Rear half of a toy robot's silver knee block, one per leg, 200,000 a year. All sizes are from the knee's side-to-side axis. The shin's two studs, 8.7 mm across, enter the block's ends, and the shin bears on those ends 26 mm apart at 8.5 mm radius. Beside each stud are two opposite keys, 30° wide and 6.9 mm in radius, in line with the thigh at mid-bend; they must allow 10° of bend and no more. The thigh grips a plate 17.9 to 19.6 mm above the axis, 26.4 mm wide, through an opening for a 22 mm neck, 9 mm deep on this side. A strut 11 mm wide runs down through this half, from 3 mm behind the axis with the leg straight to 15.5 mm, reached 10 mm below the axis, with the knee bent. A 20 N side push at the floor, 130 mm below, loads the studs. The front half meets it on the axis.

The strut governs this half. It needs a slot, 12.3 mm wide at the back and slightly wider at the front, right through the drum, open above and below, and deep enough for a bent knee. I close it behind with a bridge at 16 mm, 2.2 mm thick, which ties the two sides together and carries four small ribs for looks. That leaves the bent strut 0.5 mm. An error of 0.05 mm on the keys lets it swing 0.3 mm further, and 0.2 mm remains. A bridge at 15.6 mm, close behind the drum, would leave only 0.1 mm, so the strut would rub.

The rest is a ribbed half drum of 15.2 mm radius in ABS, moulded and sprayed silver. Its ends are 3 mm thick and coned by 4° for release. Their middles are 23.6 mm apart at the bore, so the side push puts 20 × 130/23.6 = 110 N on each stud. It presses up or down, where the keys' sectors leave 5.8 mm of the bore's width: about 6 MPa on an end, so ABS is ample. The bore is 8.8 mm, and two 40° sectors leave the 30° keys their 10°.

The neck rises to a plate 26.4 mm wide that the thigh traps. Two 2.4 mm holes take pegs of the front half, and cement joins them, since the 7 mm or less on each side of the slot has no room for an 8.2 mm screw well.

The part in CadQuery (millimetres):

```python
"""Knee back, drawn lying on its seam: X runs along the knee's axis, Y up the leg and Z to the rear."""

import math
import cadquery as cq

DRAFT = 0.8
RUN = 0.1  # on diameter, in the greased bearings that set a mesh or the legs' linkage
PEG = 3  # pegs are cemented
KNEE_Z = 130
KNEE_FLEX = 10
DRUM_HALF = 12
DRUM_GROOVES, GROOVE_PITCH, GROOVE_DEEP = 5, 4, 2
DRUM_CONE, DRUM_END = 4, 3  # a drum's ends: their cone in degrees, and their thickness, on which the stop keys bear
PIVOT_R, KEY_R, KEY_HALF = 4.35, 6.9, 15
TENON = 1.7
LINK_W = 11
KNEE_R, KNEE_HALF, KNEE_TONGUE, KNEE_TENON = 15.2, 13, (11, 9), 147.9
KNEE_PEGS = [(9.4, -9.8), (-9.4, 9.8)]


def tan(degrees):
    return math.tan(math.radians(degrees))


def polar(r, degrees):
    return r * math.cos(math.radians(degrees)), r * math.sin(math.radians(degrees))


def block(foot, head):
    """The flat-sided solid between two polygons."""
    sides = [[foot[k - 1], foot[k], head[k], head[k - 1]] for k in range(len(foot))]
    faces = [
        cq.Face.makeFromWires(cq.Wire.makePolygon([cq.Vector(*p) for p in corners], close=True))
        for corners in (foot, head, *sides)
    ]
    return cq.Workplane(obj=cq.Solid.makeSolid(cq.Shell.makeShell(faces)))


def bar(x0, x1, y0, y1, z0, z1, draft=DRAFT):
    """A rib or pocket with these sizes at z0, that widens toward z1."""
    out = abs(z1 - z0) * tan(draft)
    foot, head = (
        [(x0 - e, y0 - e, z), (x1 + e, y0 - e, z), (x1 + e, y1 + e, z), (x0 - e, y1 + e, z)]
        for z, e in ((z0, 0), (z1, out))
    )
    return block(foot, head)


def turned(profile):
    """A profile of (radius, along) points given half a turn about X, above the seam."""
    return cq.Workplane("XY").polyline([(a, r) for r, a in profile]).close().revolve(180, (0, 0, 0), (1, 0, 0))


def drum_face(r, half=DRUM_HALF):
    """How far a drum's conical end stands from its middle, at a radius."""
    return half - (r - 9) * tan(DRUM_CONE)


def drum(radius, half):
    """Half of a ribbed drum, and the room in it."""
    side = [(0, drum_face(0, half)), (radius - 0.6, drum_face(radius - 0.6, half)), (radius, drum_face(radius, half) - 0.7)]
    pitch = GROOVE_PITCH * half / DRUM_HALF
    grooves = []
    for k in range(DRUM_GROOVES):
        at = pitch * (DRUM_GROOVES // 2 - k)
        grooves += [(radius, at + 1.2), (radius - GROOVE_DEEP, at + 0.7), (radius - GROOVE_DEEP, at - 0.7), (radius, at - 1.2)]
    inner = radius - GROOVE_DEEP - 1.3
    room = [(0, drum_face(0, half) - DRUM_END), (inner, drum_face(inner, half) - DRUM_END)]
    return turned(side + grooves + [(r, -a) for r, a in side[::-1]]), turned(room + [(r, -a) for r, a in room[::-1]])


def keyhole(travel, play):
    """The bore in a drum's ends, along X, with the two sectors in which the shin's keys travel; their ends are the stops."""
    bore = cq.Workplane("YZ").circle(PIVOT_R + play).extrude(20, both=True)
    radius, half = KEY_R + 0.3, travel / 2 + KEY_HALF
    for middle in (0, 180):
        sector = (
            cq.Workplane("YZ")
            .moveTo(0, 0)
            .lineTo(*polar(radius, middle - half))
            .threePointArc(polar(radius, middle), polar(radius, middle + half))
            .close()
            .extrude(20, both=True)
        )
        bore = bore.union(sector)
    return bore


skin, room = drum(KNEE_R, KNEE_HALF)
(half, deep), foot = KNEE_TONGUE, KNEE_TENON - KNEE_Z
slot, pegs = LINK_W / 2 + 0.6, [(-x, y) for x, y in KNEE_PEGS]

hollow = room.union(bar(1.6 - half, half - 1.6, -KNEE_R - 2, foot + 4, -1, deep - 1.6, -0.55))
for x, y in pegs:
    boss_r = (PEG + 1.4) / 2
    boss = cq.Solid.makeCone(boss_r, boss_r + 12 * tan(DRAFT), 12, cq.Vector(x, y, 0), cq.Vector(0, 0, 1))
    hollow = hollow.cut(cq.Workplane(obj=boss))

part = (
    skin
    .union(bar(-half, half, 9, foot + TENON - 0.1, 0, deep, -0.55))
    .union(bar(-half - 2.2, half + 2.2, foot, foot + TENON, 0, deep - 0.1, -0.55))
    .union(bar(-slot - 2.4, slot + 2.4, -10, 3, 4, KNEE_R + 3, -1))
)
for x in (-6, -2, 2, 6):
    part = part.union(bar(x - 0.8, x + 0.8, -9.4, -4.4, KNEE_R + 2.4, KNEE_R + 3.7, -10))
part = part.cut(hollow)

# the strut swings here, and stays 0.5 clear of the bridge
swing = bar(-slot, slot, -KNEE_R - 2, foot + 4, KNEE_R + 4, 0).cut(bar(-10, 10, -12, 1.5, KNEE_R + 0.8, 21, 1))
part = part.cut(swing)

part = part.cut(keyhole(KNEE_FLEX, RUN / 2))
part = part.cut(cq.Workplane("XY").pushPoints(pegs).circle((PEG - 0.6) / 2).extrude(2.8))

result = part
```
